Two shafts in a wheel drive lie up to 0.1 mm out of line. The part between them must pass torque without loading either shaft sideways.

Interfaces, measured outward from the reducer shaft's shoulder:
- Steel driving hub: a tongue 26.96 mm wide, with its ends on a 42 mm circle, from 0 to 7 mm. A 25 mm sleeve continues to 17.5 mm.
- Steel driven axle: its face at 13 mm, with a slot 10 mm wide and 5 mm deep and a 0.5 mm lead-in. A 26 mm recess goes equally deep.
- Surrounding housing: 44 mm bore.

Duty:
- 11 N m running, 30 N m peak, both directions, 139 rpm.
- Constant small sliding, in grease that is sealed in for life.
- Little backlash, since the robot steers by its wheels.
- Quantity: 400 a year.

Free movement in two directions calls for two slides at right angles. The disc has a 27 mm slot on one face for the hub's tongue and a 9.96 mm tang on the other for the axle's slot. Each slide has 0.04 mm of play, which keeps backlash small.

Both neighbours are steel and slide all the time, so the disc is phosphor bronze. It is turned as a ring from tube, then slot and tang are milled.

The 26 mm bore lets the disc float 0.5 mm round the hub's sleeve. The 42 mm outside leaves 1 mm to the housing. A 5.2 mm web between the slides leaves 0.4 mm of end play on each face.

At 30 N m the tang takes 926 N on each side over about 8.4 × 4.1 mm, or 27 MPa. The slot's flanks reach about 31 MPa at their outer ends.

The part in CadQuery (millimetres):

```python
"""Oldham disc. Slides along x on the hub and along y in the axle, so it passes torque alone. Packed with MoS2 grease, which bearing and reducer shut in.
z runs outward from the robot's middle, so the shoulder of the reducer's shaft lies at z = 212."""

import cadquery as cq

ARM_IN = 208
SPIGOT_L = 3
SHAFT_AT = ARM_IN + SPIGOT_L + 1  # shoulder of the reducer's shaft
OLDHAM_D = 42
OLDHAM_BORE = 26
TONGUE_W, TONGUE_L, TANG_W, TANG_L = 27, 7, 10, 5  # the hub's tongue slides in the disc, and the disc's tang, at right angles, in the axle
DISC_WEB, DISC_SLOT, DISC_GAP, SLIDE_PLAY = 5.2, 6.5, 0.4, 0.04  # depth of its slot, end play on each face, and play that comes off tongue and tang
DISC_AT = SHAFT_AT + TONGUE_L + DISC_GAP  # floor of its slot
EDGE = 0.5  # lead-in chamfer of turned pieces


def cross_slot(width, deep):
    """The section of a slot that opens downward from y = 0, with a lead-in at its mouth."""
    half = [(width / 2 + EDGE, 0), (width / 2, EDGE), (width / 2, deep)]
    return cq.Sketch().polygon([*half, *[(-x, y) for x, y in half[::-1]], half[0]])


def disc_blank():
    low, high = DISC_AT - DISC_SLOT, DISC_AT + DISC_WEB + TANG_L
    return (
        cq.Workplane("XY", origin=(0, 0, low))
        .circle(OLDHAM_D / 2)
        .extrude(high - low)
        .edges("%CIRCLE")
        .chamfer(EDGE)
        .faces(">Z")
        .workplane()
        .hole(OLDHAM_BORE)
    )


blank, slot = disc_blank(), cross_slot(TONGUE_W, DISC_SLOT)
slot_cut = (
    cq.Workplane("YZ", origin=(0, 0, DISC_AT - DISC_SLOT))
    .placeSketch(slot)
    .extrude(OLDHAM_D, both=True)
)
tang_sides = (
    cq.Workplane("XY", origin=(0, 0, DISC_AT + DISC_WEB))
    .rarray(TANG_W - SLIDE_PLAY + OLDHAM_D, 1, 2, 1)
    .rect(OLDHAM_D, OLDHAM_D)
    .extrude(TANG_L)
)

result = blank.cut(slot_cut).cut(tang_sides)
```
